This pinion turns on a fixed 1.2 mm steel pin, with its lower end on a bronze land 1.8 mm across (z = 0), and passes 0.05 N m at stall from a wheel fixed to it on to a larger wheel beside it. The fixed wheel has a hub from z = −0.05 to 0.75 mm but takes its 11 N tooth load down at z = −1.5; the driven wheel has 31 teeth, module 0.3 and 25°, lies from z = 1.3 to 2.3 at 5.65 mm centres on the same side, and must turn 3.875 times slower. A cover with a thrust washer can be set at any height up to 4 mm, the shop can't grind so small a bore, and 5,000 greased pinions a year run at up to 2,900 rpm.

The ratio asks for 8 teeth, which at 25° would be undercut. A profile shift of 0.5 avoids that and raises the root to 1.95 mm, leaving 0.36 mm of steel round the 1.23 mm bore.

Length is what keeps the gear upright. The two tangential loads, 11 N at z = −1.5 and 43 N at 1.8, act in opposite directions, so their resultant lies above both: (43 × 1.8 + 11 × 1.5) / 32, about z = 2.9. The pinion is 3.6 mm long, so its bore reaches past that point.

The lowest 0.75 mm has its teeth turned down to 2.7 mm. This stub is pressed into the wheel's hub up to a square shoulder, and its flanks carry the torque. The top end is turned to a 1.8 mm thrust face.

It is turned from 16MnCr5, reamed, hobbed and case hardened; the bore is reamed before hardening.

The part in FreeCAD (millimetres):

```python
"""Second pinion."""

import math
import FreeCAD as App
import Part
from FreeCAD import Vector

FINE_EDGE = 0.1
LEAD_IN = 0.3
MODULE, PRESSURE_ANGLE = 0.3, 25
TEETH, SHIFT, TIP_D, BACKLASH, FILLET = 8, 0.5, 3.2, 0.01, 0.35


def involute(angle):
    return math.tan(angle) - angle


BASE_D = MODULE * TEETH * math.cos(math.radians(PRESSURE_ANGLE))
ROOT_D = MODULE * (TEETH - 2.5 + 2 * SHIFT)
FOOT_D = max(ROOT_D + 2 * FILLET * MODULE, BASE_D)  # where the flank runs into the root's round

RECESS_Z = 19.3
TOWER_TOP = 21.75
PIN_D = 1.2
GEAR_PLAY = 0.03  # of a pinion on its pin, before the quench and the wheel's press fit
GEAR_BORE = PIN_D + GEAR_PLAY
BUSH_FLANGE_T = 0.15
LAND_H = 0.15
THRUST_D, THRUST_H = 1.8, 0.1  # plain thrust faces, inside the pinions' roots
FAST_GAP = 0.2
STUB_SHORT = 0.05
WHEEL_1_W = 0.5
STUB_STEP = 0.25
HAT_ROOF = 0.8
FIRST_Z, SECOND_Z = (seat + BUSH_FLANGE_T + LAND_H for seat in (RECESS_Z, TOWER_TOP))
SECOND_TOP = 25.65  # the second pinion's bore reaches past the resultant of both tooth forces, so that the gear stays upright
WHEEL_1_Z = FIRST_Z - STUB_SHORT
WHEEL_2_Z = WHEEL_1_Z + WHEEL_1_W + FAST_GAP
HAT_DEPTH = SECOND_Z - STUB_SHORT - WHEEL_2_Z
HAT_H = HAT_DEPTH + HAT_ROOF
STUB_D = TIP_D - 2 * STUB_STEP
TEETH_TOP = SECOND_TOP - THRUST_H  # where the pinion's full teeth end
# where it is turned down, as (diameter, from, to)
STEPS = [(STUB_D, SECOND_Z, WHEEL_2_Z + HAT_H), (THRUST_D, TEETH_TOP, SECOND_TOP)]


def polar(r, degrees):
    return Vector(r * math.cos(math.radians(degrees)), r * math.sin(math.radians(degrees)), 0)


def half_tooth(r):
    """Half the angle that a tooth takes up at radius r."""
    angle = math.radians(PRESSURE_ANGLE)
    thick = MODULE * (math.pi / 2 + 2 * SHIFT * math.tan(angle)) - BACKLASH
    return math.degrees(thick / MODULE / TEETH + involute(angle) - involute(math.acos(min(BASE_D / 2 / r, 1))))


def toothed():
    """An involute gear's outline, with a tooth on +x. Each flank is two arcs."""
    root, foot, tip, step = ROOT_D / 2, FOOT_D / 2, TIP_D / 2, 360 / TEETH
    at = lambda k, r, side: polar(r, k * step + side * half_tooth(r))
    flank = [foot + share * (tip - foot) for share in (0, 0.12, 0.3, 0.62, 1)]
    arcs = []
    for k in range(TEETH):
        rising = [at(k, r, -1) for r in flank]
        falling = [at(k, r, 1) for r in reversed(flank)]
        arcs.append(Part.Arc(*rising[:3]))
        arcs.append(Part.Arc(*rising[2:]))
        arcs.append(Part.Arc(rising[-1], polar(tip, k * step), falling[0]))
        arcs.append(Part.Arc(*falling[:3]))
        arcs.append(Part.Arc(*falling[2:]))
        arcs.append(Part.Arc(falling[-1], polar(root, (k + 0.5) * step), at(k + 1, foot, -1)))
    return Part.Face(Part.Wire([arc.toShape() for arc in arcs]))


def tip_chamfer(top, size):
    """The ring that a chamfer takes off the top ends of the teeth."""
    base = Vector(0, 0, top - 2 * size)
    ring = Part.makeCylinder(TIP_D / 2 + size, 2 * size, base)
    return ring.cut(Part.makeCone(TIP_D / 2 + size, TIP_D / 2 - size, 2 * size, base))


height = SECOND_TOP - SECOND_Z
bore = GEAR_BORE

gear = toothed().extrude(Vector(0, 0, height))
for d, start, end in STEPS:
    base = Vector(0, 0, start - SECOND_Z)
    ring = Part.makeCylinder(TIP_D, end - start, base)
    gear = gear.cut(ring.cut(Part.makeCylinder(d / 2, end - start, base)))
gear = gear.cut(tip_chamfer(TEETH_TOP - SECOND_Z, LEAD_IN))
gear = gear.cut(Part.makeCylinder(bore / 2, height))
gear = gear.cut(Part.makeCone(bore / 2 + FINE_EDGE, bore / 2, FINE_EDGE))

result = gear
Part.show(result)
```
